This is the top of a small tracked robot, on which customers mount their own boards with M3 screws, a standard servo (40 x 20 mm body, screws 48 x 10 mm apart) and a micro servo (23 x 12 mm body). It must carry 50 N at its middle. Measure from the centre of the top surface, x to the rear. Eight M3 screws hold it down on the two sides of the frame, at x = ±33 and ±63, y = ±71 mm. The tracks begin at y = ±89 mm. It also holds two headlamps with M12 threads, at y = ±31 mm, 106 mm forward and 15 mm below the top, aimed 10 degrees above level; their nuts allow a panel up to 2.5 mm thick. The drive motors' encoders lie under the deck at x = -13 to 13 and y = ±8 to ±25 mm, and reach up to 13 mm below the top surface. Indoor use, 2,000 a year.

The lamps need a nearly upright panel at the front edge, so one sheet with one bend does both jobs. I use aluminium 5052, which bends well, laser-cut because the hole pattern is dense and 2,000 a year doesn't pay for a die.

Thickness comes from the load. Across 142 mm between screws, 50 N gives 50 × 142 / 4 = 1,775 N·mm. On the centre line the cut-outs leave about 130 mm of the 200 mm length, so 2 mm sheet sees 21 MPa and sags about 0.5 mm. It also fits under the lamp nuts.

The deck is 158 mm wide, 10 mm clear of each track. The front flange is 110 mm wide and bent down 80 degrees on a 2 mm radius, which gives the lamps their 10 degrees; their holes are 12.2 mm. The servo seats are 41 x 21 and 23.5 x 12.5 mm, with slots for the screws. A standard servo reaches about 27 mm below its ears and would hit the encoders, so it stands on 15 mm spacers, which leave about 1 mm. Around the seats lies a field of 3.6 mm holes and slots for M3; the 2.8 mm holes and the 3 mm slot at x = -46 mm take M2.5 only.

The part in build123d (millimetres):

```python
"""Deck. x to the rear, y to the right; z = 0 is the underside, so the top surface is z = 2."""

from math import atan2, cos, degrees, radians, sin, tan
from build123d import *

sheet = 2
bend_r = 2
m3_clear = 3.4
deck_length = 200
deck_width = 158
deck_corner = 10
deck_screw_xs, deck_screw_y = (-63, -33, 33, 63), 71
flange_width, flange_length, flange_angle, flange_corner = 110, 23.5, 80, 7
flange_root = -deck_length / 2 - 0.5
lamp_y, lamp_drop, lamp_hole = 31, 11.5, 12.2
holes_fourfold = [(90, 68, 3.6), (10, 71, 3.6), (56, 66, 3.6), (40, 66, 3.6), (56, 51.5, 3.6), (40, 51.5, 3.6),
                  (63, 46.5, 3.6), (33, 46.5, 3.6), (0, 46, 15)]
holes_twofold = [(-79, 43.5, 3.6), (-16, 43.5, 3.6), (-72, 33, 8), (-47.5, 38.5, 8), (36.5, 18.5, 2.8), (29, 11, 2.8),
                 (36.5, 11, 2.8), (43.5, 11, 2.8), (36.5, 3.7, 2.8), (58.5, 7.5, 3.6), (27.5, 0, 3.6), (43.5, 0, 2.8), (53.5, 0, 3.6),
                 (63.5, 0, 3.6), (77, 0, 13.5)]
holes_single = [(-63.5, 28, 2.8), (-63.5, 22, 2.8), (-15, 28, 2.8), (-15, 22, 2.8), (-63.5, -21.5, 2.8), (-15, -21.5, 2.8),
                (-58.5, -25, 2.8), (-37.5, -25, 2.8), (-30, -25, 2.8), (-22.5, -25, 2.8), (-38.5, -11.5, 2.8), (-50, 20, 2.8), (-22.5, 20, 2.8)]
slots_fourfold = [(82, 61, 18, 3.2, -45), (90, 0, 84, 3.4, 90), (0, 61.5, 19, 3.2, 0)]
slots_twofold = [(32.5, 35, 20, 3.2, 0), (-46, 0, 29, 3, 90)]
servo_seats = [(8.5, 21, 41, (-5, 5), 3.4, 48), (-76.5, 12.5, 23.5, (0,), 3, 29)]


def polar(r, angle, centre=(0, 0)):
    return centre[0] + r * cos(radians(angle)), centre[1] + r * sin(radians(angle))


def heading(a, b):
    return degrees(atan2(b[1] - a[1], b[0] - a[0]))


def mirrored(rows, fourfold=False):
    """Rows (x, y, ...) with their mirror images; a slot's angle is mirrored with it."""
    out = {}
    for x, y, *rest in rows:
        for sx in (1, -1) if fourfold else (1,):
            for sy in (1, -1):
                out.setdefault((sx * x, sy * y), (*rest[:2], rest[2] * sx * sy) if len(rest) == 3 else rest)
    return [(*at, *rest) for at, rest in out.items()]


deck_screws = [(x, side * deck_screw_y) for side in (-1, 1) for x in deck_screw_xs]


def rounded(corners):
    """A closed outline through corners (x, y, radius)."""
    ends = []
    for before, (x, y, r), after in zip(corners[-1:] + corners, corners, corners[1:] + corners[:1]):
        a, b = heading((x, y), before), heading((x, y), after)
        turn = (b - a + 180) % 360 - 180
        back = r / tan(radians(abs(turn) / 2))
        ends.append((polar(back, a, (x, y)), polar(back, b, (x, y)), r if turn > 0 else -r))
    with BuildSketch() as outline:
        with BuildLine():
            for (start, end, r), (following, _, _) in zip(ends, ends[1:] + ends[:1]):
                if r:
                    RadiusArc(start, end, r)
                Line(end, following)
        make_face()
    return outline.sketch


def bend_section(angle, thickness=sheet):
    """A bend about the origin, from the +y axis toward +x."""
    with BuildSketch() as section:
        with BuildLine():
            inner = CenterArc((0, 0), bend_r, 90 - angle, angle)
            outer = CenterArc((0, 0), bend_r + thickness, 90 - angle, angle)
            Line(inner @ 0, outer @ 0)
            Line(inner @ 1, outer @ 1)
        make_face()
    return section.sketch


def deck_sketch():
    with BuildSketch() as top:
        RectangleRounded(deck_length, deck_width, deck_corner)
        with Locations((flange_root, 0)):
            Rectangle(deck_corner, flange_width, align=(Align.MIN, Align.CENTER))
        for x, y, d in mirrored(holes_fourfold, True) + mirrored(holes_twofold) + holes_single:
            with Locations((x, y)):
                Circle(d / 2, mode=Mode.SUBTRACT)
        with Locations(deck_screws):
            Circle(m3_clear / 2, mode=Mode.SUBTRACT)
        for x, y, length, width, angle in mirrored(slots_fourfold, True) + mirrored(slots_twofold):
            with Locations((x, y)):
                SlotCenterToCenter(length, width, rotation=angle, mode=Mode.SUBTRACT)
        for x, length, width, offsets, notch, screws in servo_seats:
            with Locations((x, 0)):
                Rectangle(length, width, mode=Mode.SUBTRACT)
            with Locations([(x + offset, 0) for offset in offsets]):
                SlotCenterToCenter(screws, notch, rotation=90, mode=Mode.SUBTRACT)
    return top.sketch


def flange_sketch():
    """The lamp flange, from the end of its bend along +x."""
    half = flange_width / 2
    with BuildSketch() as flange:
        add(rounded([(0, -half, 0), (flange_length, -half, flange_corner), (flange_length, half, flange_corner), (0, half, 0)]))
        with Locations((lamp_drop, -lamp_y), (lamp_drop, lamp_y)):
            Circle(lamp_hole / 2, mode=Mode.SUBTRACT)
    return flange.sketch


def flange_plane(depth=0):
    """The flange's outer face, in the deck's coordinates; x runs down it and z out of it."""
    x, z = polar(bend_r + sheet - depth, 90 + flange_angle, (flange_root, -bend_r))
    down, out = polar(1, 180 + flange_angle), polar(1, 90 + flange_angle)
    return Plane((x, 0, z), x_dir=(down[0], 0, down[1]), z_dir=(out[0], 0, out[1]))


with BuildPart() as deck:
    extrude(deck_sketch(), sheet)
    extrude(Plane((flange_root, 0, -bend_r), x_dir=(-1, 0, 0), z_dir=(0, 1, 0)) * bend_section(flange_angle), flange_width / 2, both=True)
    with BuildSketch(flange_plane(sheet)):
        add(flange_sketch())
    extrude(amount=sheet)

result = deck.part
```
